On top of a round robot base lies a lid that keeps dust and drinks off the electronics. Round it, the base's outer shell floats as a touch sensor. Heights count from the steel deck below, positions from the robot's axis, with the front at -y.

- M3 threads in the deck at (±85, ±60).
- The shell's opening has a radius of 219.5 mm. Its inner ledge, from a radius of 200 mm outward, has its top at 29.5 mm. The shell moves up to 7.3 mm in any level direction, can be lifted by about 1 mm, and must never touch the lid.
- No gap may open to the inside as it moves.
- A lidar of 60 mm diameter stands in the middle and looks out from 38 mm upward.
- Three 20 mm posts pass through on a radius of 182 mm, at the front and 120 degrees to either side.
- Cables pass at (0, 122), in a bundle of up to 28 mm.
- 1,500 a year.

The lid is a flat disc of 3 mm ABS, from 31 to 34 mm above the deck, so it stays 4 mm below the lidar's view and 1.5 mm above the shell's ledge. When the shell is lifted, only about 0.5 mm of that is left, which is too little. The disc's own weight bends its front and rear edges, 150 mm beyond the cups, down by about 0.3 mm, and a plain moulding 423 mm across can easily warp by 1 mm, so the lifted shell can touch it. The disc must lie 1.5 mm higher, on longer cups: 3 - 1 - 0.3 - 1 = 0.7 mm is then left above the lifted ledge, and 2.5 mm below the lidar's view. Its flatness is to be measured on the first mouldings.

Its radius of 211.5 mm leaves 8 mm to the shell, which moves 7.3. When the shell has moved fully to one side, the ledge still reaches 4.2 mm under the lid's edge, so no gap opens.

Four cups reach down to the deck and carry the lid. Their screws sit at the bottom, where short M3 screws are enough, and no separate spacers are needed. The openings follow what passes through: 62 mm for the lidar, 21 mm for each post and 35 mm for the cables. Neither they nor the slit above the ledge, 1.5 mm as drawn and 3 mm with the disc raised, are sealed, so a spilled drink is to be tested.

Cups and disc come out of one injection mould, parted at the disc's edge. A sheet disc would need four spacers as well.

The part in CadQuery (millimetres):

```python
"""Base cover. Heights count from the floor under the robot; the deck's top is at 231."""

import math
import cadquery as cq

WALL = 3
SEAM = 0.5  # gap round each post
DRAFT = 1
CUP_BORE, CUP_WALL = 9, 2.2  # sunk screw cups
CLEAR = {2: 2.4, 3: 3.4, 4: 4.5, 5: 5.5, 6: 6.6, 8: 9, 10: 10.5}  # clearance holes, ISO 273
BASE_TOP = 265
COVER_R = 219.5
COVER_PLAY = 8
COVER_CUPS = [(x, y) for x in (-85, 85) for y in (-60, 60)]
PLATE_T = 3
DECK_Z = 228
DECK_TOP = DECK_Z + PLATE_T
POST_D, POST_R, POST_ANGLES = 20, 182, (0, 120, 240)
TRUNK_HOLE = 35
TRUNK_WAY = (0, 122)
LIDAR_D = 60


def tan(angle):
    return math.tan(math.radians(angle))


def polar(r, angle):
    """A point at an angle from the front toward +x."""
    return (r * math.sin(math.radians(angle)), -r * math.cos(math.radians(angle)))


def round_about(r, angles):
    return [polar(r, a) for a in angles]


def cup(x, y, seat, mouth, wall=CUP_WALL):
    """A sunk screw cup that bears at the height seat and opens at mouth. With a thinner wall: its bore."""
    floor = seat + WALL * (1 - wall / CUP_WALL)
    radius = lambda z: CUP_BORE / 2 + wall + (z - seat - WALL) * tan(DRAFT)
    return (
        cq.Workplane("XZ")
        .polyline([(0, floor), (radius(floor), floor), (radius(mouth), mouth), (0, mouth)])
        .close()
        .revolve(360, (0, 0, 0), (0, 1, 0))
        .translate((x, y, 0))
    )


cover = (
    cq.Workplane("XY")
    .workplane(offset=BASE_TOP - WALL)
    .circle(COVER_R - COVER_PLAY)
    .circle(LIDAR_D / 2 + 1)
    .pushPoints(round_about(POST_R, POST_ANGLES))
    .circle(POST_D / 2 + SEAM)
    .pushPoints([TRUNK_WAY])
    .circle(TRUNK_HOLE / 2)
    .extrude(WALL)
)

for x, y in COVER_CUPS:
    cover = cover.union(cup(x, y, DECK_TOP, BASE_TOP))
    cover = cover.cut(cup(x, y, DECK_TOP, BASE_TOP, 0))

screw_holes = (
    cq.Workplane("XY")
    .workplane(offset=DECK_TOP - 2 * WALL)
    .pushPoints(COVER_CUPS)
    .circle(CLEAR[3] / 2)
    .extrude(4 * WALL)
)
cover = cover.cut(screw_holes)

result = cover
```
